The control units of a driverless carrier, nine boxes on top, one below and a circuit board, under 4 kg together, need one level to stand on round a central lift. Six posts with M5 threads carry it at (±95, −355), (±288, −200) and (±288, 215), measured from the lift's axis with y to the rear. A skirt of 346 × 444 mm sinks through the middle, a battery of 320 × 144 mm stands in the gap at y = 306 with plugs on both ends, and leads come up from below near (±264, 118) and along y = −265. The hood leaves 650 × 765 mm, the units are held by M4 screws and the board by M3, and 300 are built a year.

The layout leads to a U, 624 × 746 mm, open to the rear. Its inner edges stay 14 mm from the skirt at the sides and 4 mm at the front. Toward the rear the gap widens to 464 mm, which leaves 72 mm beside each end of the battery for its plugs.

I make it from 6 mm aluminium and tap it directly, so M4 screws get 1.25 diameters of thread without nuts below. Steel of 3 mm would weigh about 4.8 kg against 3.3 kg, with only 3 mm of thread.

Laser cutting gives the outline, the slots and the posts' holes in one go. The 20 holes for M4 and five for M3 are drawn at the thread's outer diameter; their cores are too narrow to cut cleanly in 6 mm plate, so they are drilled, 3.3 and 2.5 mm, and tapped. Two slots of 64 × 92 mm at the sides and three of 130 × 40 mm in front let the leads through. The posts' holes are 6 mm for M5, which takes up 0.5 mm of stray in the welded chassis below.

The model, in CadQuery:

```python
"""Tray."""

import cadquery as cq


def pair(x, y):
    return [(-x, y), (x, y)]


def four(x, y):
    return pair(x, -y) + pair(x, y)


FRAME_X = 187
FRAME_Y = 226
TRAY_POST_HOLE = 6
POSTS = pair(95, -355) + pair(288, -200) + pair(288, 215)
TRAY_T = 6
TRAY_HALF_W = 312
TRAY_HALF_L = 373
TRAY_NOTCH = (232, 245)
SIDE_SLOT, FRONT_SLOT = (64, 92, 8), (130, 40, 8)
TRAY_SLOTS = [(pair(264, 118), SIDE_SLOT), ([(x, -265) for x in (-190, 0, 190)], FRONT_SLOT)]

# length, width
UNITS = {
    "Servo driver": (74, 160),
    "Main fuse": (64, 44),
    "Charge socket": (44, 44),
    "Brake release": (36, 44),
    "Contactor": (56, 56),
    "Converter": (100, 60),
    "Controller": (140, 72),
    "Network switch": (60, 72),
    "Safety relay": (92, 72),
}
ON_TRAY = {
    "Servo driver": [(-262, -40, 0), (262, -40, 0)],  # left wheel and deck, right wheel and lift
    "Main fuse": [(292, 325, -90)], "Brake release": [(292, 250, -90)], "Contactor": [(226, 200, 0)], "Converter": [(-276, 305, 90)],
    "Controller": [(0, -336, 180)], "Network switch": [(150, -336, 180)], "Safety relay": [(252.5, -336, 180)],
}
CHARGE_SOCKET_AT = (292, 290)  # under the tray
BOARD_AT = (-210, -336)
BOARD_SCREWS = four(85, 30) + [(-2.5, 4)]
FLIP = cq.Location((0, 0, 0), (1, 0, 0), 180)


def around(centres, pattern):
    return [(x + u, y + v) for x, y in centres for u, v in pattern]


def unit_screws(name):
    length, width = UNITS[name]
    return [(s * (length / 2 + 6), s * (width / 2 - 7)) for s in (1, -1)]


def placed(x, y, angle):
    return cq.Location((x, y, 0), (0, 0, 1), angle)


def carried(place, pattern):
    """A pattern of holes as it lies in plan once its piece is placed."""
    return [(place * cq.Location((u, v, 0))).toTuple()[0][:2] for u, v in pattern]


UNIT_SCREWS = [p for name, spots in ON_TRAY.items() for spot in spots for p in carried(placed(*spot), unit_screws(name))]
CHARGE_SOCKET = placed(*CHARGE_SOCKET_AT, 90) * FLIP

# corners of the right half, with their radii
side = [(TRAY_HALF_W, -TRAY_HALF_L, 8), (TRAY_HALF_W, TRAY_HALF_L, 8), (TRAY_NOTCH[0], TRAY_HALF_L, 8), (*TRAY_NOTCH, 8), (FRAME_X, TRAY_NOTCH[1], 4), (FRAME_X, -FRAME_Y, 5)]
tray = (
    cq.Workplane("XY")
    .polyline([(x, y) for x, y, _ in side] + [(-x, y) for x, y, _ in side[::-1]])
    .close()
    .extrude(TRAY_T)
)
for x, y, radius in side:
    tray = (
        tray.edges("|Z")
        .filter(lambda e: abs(abs(e.Center().x) - x) < 0.01 and abs(e.Center().y - y) < 0.01)
        .fillet(radius)
    )

# cable slots
for places, (length, width, radius) in TRAY_SLOTS:
    slots = cq.Sketch().push(places).rect(length, width).reset().vertices().fillet(radius)
    tray = tray.cut(cq.Workplane("XY").placeSketch(slots).extrude(TRAY_T))

tray = (
    tray.copyWorkplane(cq.Workplane("XY", origin=(0, 0, TRAY_T)))
    .pushPoints(POSTS)
    .hole(TRAY_POST_HOLE)
    .pushPoints(UNIT_SCREWS + carried(CHARGE_SOCKET, unit_screws("Charge socket")))
    .hole(4)
    .pushPoints(around([BOARD_AT], BOARD_SCREWS))
    .hole(3)
)

result = tray
```
